Left pivot of a turntable's payload ring. Distances run outward from the ring's side.

- Ring: ground 100 bore in an aluminium wall about 22 thick; its payload opening begins at −52.5.
- The pivot goes in from outside, through a 160 bore in the arm.
- Housing collar from 19.5, bore 101, with a felt wiper at 23.5 to 28.5 for a 100 track.
- Ball bearing 90 × 140 × 24 at 39.5, then an M90 × 2 lock nut, 16 wide.
- Brake hub: 75 bore, 87.5 to 147.5, 20 × 12 × 56 key, circlip behind it.
- Motor rotor: 70 bore over the last 45, screwed on the end at 212.5 by six M6 on 55.
- Payload socket, M20 × 1.5, facing the ring; its plug, when mated, reaches 47 from the socket's seat and must stay out of the opening. An 8 mm lead leaves outward.

Loads: 1.03 kN at the bearing, 60 N m torque. 12 a year.

Everything slides on from the outer end, so the seats fall in steps: 100, 90, 75, 70. The 140 flange passes the arm's 160 bore. It takes eight M8 screws and a dowel into the ring; a 99.98 spigot, 12 long, centres it.

The journal is 90.02, a light press for the turning race; the brake and rotor seats are 0.02 under, to slide. Relief groove, thread, key seat and circlip groove follow the bought parts.

The inside serves the payload lead. A 64 well runs to a 12 mm web at 27.5 to 39.5, which is threaded for the socket. The plug then ends at −19.5, 33 short of the opening. Behind the web a 40 bore takes the lead.

Torque is harmless: 60 N m in the 70/40 section under the rotor is 1 MPa. Turned 42CrMo4 with ground seats keeps the fits true.

The part in CadQuery (millimetres):

```python
"""Motor trunnion. Its z = 0 is the ring's side, and z runs outward; names ending in _U are stations from the machine's centre, 352.5 more."""

import math
import cadquery as cq

PRESS_FIT = 0.02
SLIP_FIT = 0.02
REGISTER_FIT = 0.02              # off the ground spigot that centres the trunnion in the ring
DOWEL_PLAY = 0.05                # round a dowel beside a spigot or close to its twin, in the piece that is put on
RING_AF = 705
RING_U = RING_AF / 2
TRUNNION_D = 140
TRUNNION_U = 371
TRUNNION_PILOT, TRUNNION_SPIGOT, TRUNNION_PCD, TRUNNION_BORE = 100, 12, 120, 40
PLUG_WELL_D, PAYLOAD_SOCKET_U = 64, 380   # the payload's plug and the bend of its cable stay outside the ring's bore
EL_BEARING = (90, 140, 24)
FLOAT_U = 392
EL_NUT = (90, 120, 16)
EL_ROTOR = (70, 148, 30)
EL_ROTOR_PCD = 55
MOTOR_END_U = 565
BRAKE, BRAKE_HUB, BRAKE_HUB_U = (75, 140, 40), (100, 60), 440
KEY, KEY_DEPTH = (20, 12, 56), 7.5   # DIN 6885 key and seat for a shaft of 75
CIRCLIP, CIRCLIP_GROOVE_W, CIRCLIP_LAND = (72, 86, 2.5), 2.65, 8   # DIN 471 for a shaft of 75
SOCKET_THREAD = 20
METRIC = {6: dict(pitch=1, core=5), 8: dict(clear=9, counterbore=15)}


def chamfered(profile):
    """A turned section, given as (diameter, z) or (diameter, z, chamfer), as plain (radius, z) corners."""
    corners, points = [cq.Vector(p[0] / 2, p[1]) for p in profile], []
    for k, (corner, given) in enumerate(zip(corners, profile)):
        neighbours = corners[k - 1], corners[(k + 1) % len(corners)]
        points += [corner + (n - corner).normalized() * given[2] for n in neighbours] if len(given) > 2 else [corner]
    return [(p.x, p.y) for p in points]


def nut_thread(seat, d, end, way):
    """A bearing seat's relief groove and the thread of its lock nut, which bears at end; way is 1 or -1 along the axis."""
    return [(seat, end - 2 * way), (d - 4, end - 2 * way), (d - 4, end + 2 * way), (d, end + 2 * way)]


def from_station(station, profile):
    """A section laid out by stations on the elevation axis, about the face that the piece bolts on by."""
    return [(d, u - station, *edge) for d, u, *edge in profile]


def trunnion_root(shoulder, nut):
    """Spigot, flange, felt track, bearing journal and lock nut thread."""
    return [(TRUNNION_PILOT - REGISTER_FIT, RING_U - TRUNNION_SPIGOT, 1), (TRUNNION_PILOT - REGISTER_FIT, RING_U), (TRUNNION_D, RING_U, 1), (TRUNNION_D, TRUNNION_U, 1),
            (TRUNNION_PILOT, TRUNNION_U), (TRUNNION_PILOT, shoulder, 1), (EL_BEARING[0] + PRESS_FIT, shoulder),
            *nut_thread(EL_BEARING[0] + PRESS_FIT, EL_NUT[0], nut, 1), (EL_NUT[0], nut + EL_NUT[2] + 2, 1.5)]


FLOAT_END = FLOAT_U + EL_BEARING[2]
CIRCLIP_U = BRAKE_HUB_U + BRAKE_HUB[1]
BRAKE_SEAT, SOCKET_WEB_U = BRAKE[0] - SLIP_FIT, PAYLOAD_SOCKET_U + 12
MOTOR_TRUNNION_PROFILE = from_station(RING_U, [
    *trunnion_root(FLOAT_U, FLOAT_END), (EL_NUT[0] - 6, FLOAT_END + EL_NUT[2] + 2), (EL_NUT[0] - 6, BRAKE_HUB_U, 0.5), (BRAKE_SEAT, BRAKE_HUB_U),
    (BRAKE_SEAT, CIRCLIP_U), (CIRCLIP[0], CIRCLIP_U), (CIRCLIP[0], CIRCLIP_U + CIRCLIP_GROOVE_W), (BRAKE_SEAT, CIRCLIP_U + CIRCLIP_GROOVE_W),
    (BRAKE_SEAT, CIRCLIP_U + CIRCLIP_LAND, 1), (EL_ROTOR[0] - SLIP_FIT, CIRCLIP_U + CIRCLIP_LAND), (EL_ROTOR[0] - SLIP_FIT, MOTOR_END_U, 1),
    (TRUNNION_BORE, MOTOR_END_U, 1), (TRUNNION_BORE, SOCKET_WEB_U), (0, SOCKET_WEB_U), (0, PAYLOAD_SOCKET_U), (PLUG_WELL_D, PAYLOAD_SOCKET_U),
    (PLUG_WELL_D, RING_U - TRUNNION_SPIGOT, 1)])
TRUNNION_T, TRUNNION_CBORE = TRUNNION_U - RING_U, 8.5
KEY_PLANE = cq.Plane(origin=(0, BRAKE[0] / 2 - KEY_DEPTH, BRAKE_HUB_U + BRAKE_HUB[1] / 2 - RING_U), xDir=(0, 0, 1), normal=(0, 1, 0))

part = cq.Workplane("XZ").polyline(chamfered(MOTOR_TRUNNION_PROFILE)).close().revolve(360, (0, 0, 0), (0, 1, 0))
part = part.cut(cq.Workplane(KEY_PLANE).slot2D(KEY[2], KEY[0]).extrude(KEY[1]))

# Flange screws
part = (
    part.copyWorkplane(cq.Workplane("XY", origin=(0, 0, TRUNNION_T)))
    .polarArray(TRUNNION_PCD / 2, 22.5, 360, 8)
    .cboreHole(METRIC[8]["clear"], METRIC[8]["counterbore"], TRUNNION_CBORE, TRUNNION_T + 0.5)
)

# Flange dowel, reamed from the ring's side
part = (
    part.copyWorkplane(cq.Workplane("XY").workplane(invert=True))
    .pushPoints([(TRUNNION_PCD / 2, 0)])
    .cskHole(8 + DOWEL_PLAY, 8 + 0.8, 90, 12)
)

# Rotor screws: threads stand at their major diameter, and are drilled three pitches deeper
part = (
    part.copyWorkplane(cq.Workplane("XY", origin=(0, 0, MOTOR_END_U - RING_U)))
    .polarArray(EL_ROTOR_PCD / 2, 0, 360, 6)
    .cboreHole(METRIC[6]["core"], 6, 14, 14 + math.ceil(3 * METRIC[6]["pitch"]))
)

# Payload socket's thread, through the web
part = (
    part.copyWorkplane(cq.Workplane("XY", origin=(0, 0, PAYLOAD_SOCKET_U - RING_U)).workplane(invert=True))
    .pushPoints([(0, 0)])
    .hole(SOCKET_THREAD, SOCKET_WEB_U - PAYLOAD_SOCKET_U + 0.5)
)

result = part
```
